Patch cords leaving a fibre panel need something to lie on, and the panel's drawer needs something to pull. One piece does both. Datum: middle of the lower front edge of the drawer's floor; y runs back.

- Fixes under the floor through six 4 mm holes at x ±35, ±105 and ±175, y 17. Floor and port plate above them are 3.2 mm thick together, and nuts go on from above.
- The housing's floor lies at z -3.3, so nothing may hang down far.
- Drawer wings stand either side in front, 398.8 mm apart inside.
- The lowest plugs have their underside at z 21.5 and must pull out freely.
- Front no further out than y -59.
- Load: 30 N of cords, at worst on the front edge, and a 40 N pull by hand.
- Cords and fingers must meet no sharp corners.
- Indoors; 3,000 a year.

A single fold is enough: a flat deck with its front edge turned up. The lip is 14 mm high overall. It keeps cords from rolling off, gives fingers a hold, and tops out at z 12, 9.5 mm below the plugs.

The deck reaches 54 mm ahead of the floor and 35 mm under it, and is 375 mm wide to pass between the wings. The 30 N on the lip acts 71 mm from the studs: 2,130 N mm on a 238 mm³ section is 9 MPa. Strength would allow thinner sheet, but 2 mm DC01 keeps a long open handle from feeling limp.

Only 3.3 mm is free below, and the deck takes 2 mm of it. So the fixings are clinch studs, flush underneath, pressed into six 3 mm holes. The piece is laser cut, folded and powder coated, with 3 mm radii on its corners.

The part in CadQuery (millimetres):

```python
"""Cord shelf. Here z 0 is the deck's underside, 2 mm below the datum on the drawer's floor."""

import cadquery as cq

SIDES = (-1, 1)
heavy = 2
bend_r = 1.2
corner_r = 3
M3 = 3
shelf_w, shelf_d, shelf_lip = 375, 54, 14
plate_flange = 35
shelf_stud_x, shelf_stud_y = (35, 105, 175), 17
shelf_studs = [(s * x, shelf_stud_y) for s in SIDES for x in shelf_stud_x]

# A sheet bent once about x: a plate along y, a lip up z
part = (
    cq.Workplane("YZ")
    .polyline([
        (-shelf_d, 0),
        (plate_flange, 0),
        (plate_flange, heavy),
        (-shelf_d + heavy, heavy),
        (-shelf_d + heavy, shelf_lip),
        (-shelf_d, shelf_lip),
    ])
    .close()
    .extrude(shelf_w / 2, both=True)
)
part = part.edges(cq.selectors.NearestToPointSelector((0, -shelf_d + heavy, heavy))).fillet(bend_r)
part = part.edges(cq.selectors.NearestToPointSelector((0, -shelf_d, 0))).fillet(bend_r + heavy)

# Round corners on the lip and the plate
part = part.edges("|Y and >Z").fillet(corner_r)
part = part.edges("|Z and >Y").fillet(corner_r)

result = (
    part.copyWorkplane(cq.Workplane("XY", origin=(0, 0, heavy)))
    .pushPoints(shelf_studs)
    .hole(M3)
)
```
